- Holds resin round the splices between a flooded motor's windings and its lead. Ten a year; stays under water.
- Datum: the motor base's front face, on the axis; heights run aft.
- Base: 32 mm across up to 7.5 mm, then 28.5 mm up to 9 mm, then a 14 mm tube. A 3 mm hole, 2 mm deep, lies in the 9 mm face at 11.5 mm radius, 135 degrees from the lead's direction.
- The 6 mm lead leaves square to the axis at 14 mm height. Its sheath ends 11 mm from the axis.
- The stator, 28 mm across, is already in place above when the resin is poured, aft end up.
- The propeller's 42 mm hub turns from 20 mm height. A duct wall stands 39.5 mm from the axis.
- The resin must hold the lead against a 250 N pull, at about 1 MPa on its sheath.

250 N at 1 MPa needs 250 mm² of sheath. A 6 mm lead gives that in 13.3 mm; I bury 16 mm, for 302 mm². That reaches 27 mm from the axis, so the round cup grows a spout along the lead.

The cup is 42 mm across, in line with the hub behind it, and ends at 19 mm, 1 mm short of the turning hub. Its 29 mm bore centres on the base's 28.5 mm step. That leaves a gap of 0.25 mm all round, so the cup's foot is glued to the base's ledge at 7.5 mm before the resin is poured. The spout is 10 mm wide inside, with its floor at 9 mm, so 2 mm of resin surrounds the lead. Its top is open beyond the stator, and that is where the resin goes in. The lead enters by a close 6 mm hole in the 2 mm end wall.

A 2.5 mm peg on a short arm drops into the base's hole and sets the spout's direction. PA12 powder printing makes peg, arm and spout in one piece.

CAD program (build123d, mm):

```python
"""Potting cup."""

from build123d import *

UP = (Align.CENTER, Align.CENTER, Align.MIN)
DOWN = (Align.CENTER, Align.CENTER, Align.MAX)
PRINT_PLAY = 0.5  # between the peg's arm and the base's face, so that the cup sits on its foot
HUB_D = 42
THROAT_R = 39.5
LEAD_D, LEAD_Z = 6, 14  # PUR cable 3 x 0.75 mm2; it leaves sideways
BASE_T = 9
CUP_BORE, CUP_FOOT, CUP_TOP = 29, 7.5, 19  # the well in which the lead is spliced to the windings and potted
SHEATH_END, POTTED_L, RESIN_COVER = 11, 16, 2  # 300 mm2 of roughened and primed sheath lie in the resin
SPOUT_WALL, SPOUT_CORNER = 2, 1  # the lead enters by a close hole in the spout's end; the resin is poured into the spout, clear of the stator
PEG_D, PEG_R, PEG_ANGLE, PEG_DEPTH, PEG_ARM_T = 2.5, 11.5, 225, 2, 2  # clocks the cup on the base


def well(wall=0):
    """The outline of the resin: round the motor's tube, and out along the lead; with a wall, that of the spout."""
    with BuildSketch(mode=Mode.PRIVATE) as outline:
        Circle(CUP_BORE / 2)
        RectangleRounded(LEAD_D + 2 * (RESIN_COVER + wall), SHEATH_END + POTTED_L + wall, SPOUT_CORNER + wall, align=(Align.CENTER, Align.MIN))
    return outline.sketch


with BuildPart() as cup:
    with BuildSketch(Plane.XY.offset(CUP_FOOT)):
        Circle(HUB_D / 2)
        add(well(SPOUT_WALL))
    extrude(amount=CUP_TOP - CUP_FOOT)
    Hole(CUP_BORE / 2)
    with BuildSketch(Plane.XY.offset(BASE_T)):
        add(well())
    extrude(amount=CUP_TOP - BASE_T, mode=Mode.SUBTRACT)
    with Locations((0, 0, LEAD_Z)):
        Cylinder(LEAD_D / 2, THROAT_R, rotation=(-90, 0, 0), align=UP, mode=Mode.SUBTRACT)
    with Locations(Rot(0, 0, PEG_ANGLE) * Pos(PEG_R, 0, BASE_T + PRINT_PLAY)):  # the peg, on an arm over the floor
        Cylinder(PEG_D / 2, PEG_DEPTH, align=DOWN)
        with Locations((-PEG_D, 0)):
            Box(CUP_BORE / 2 - PEG_R + 2 * PEG_D, 2 * PEG_D, PEG_ARM_T, align=(Align.MIN, Align.CENTER, Align.MIN))

result = cup.part
```
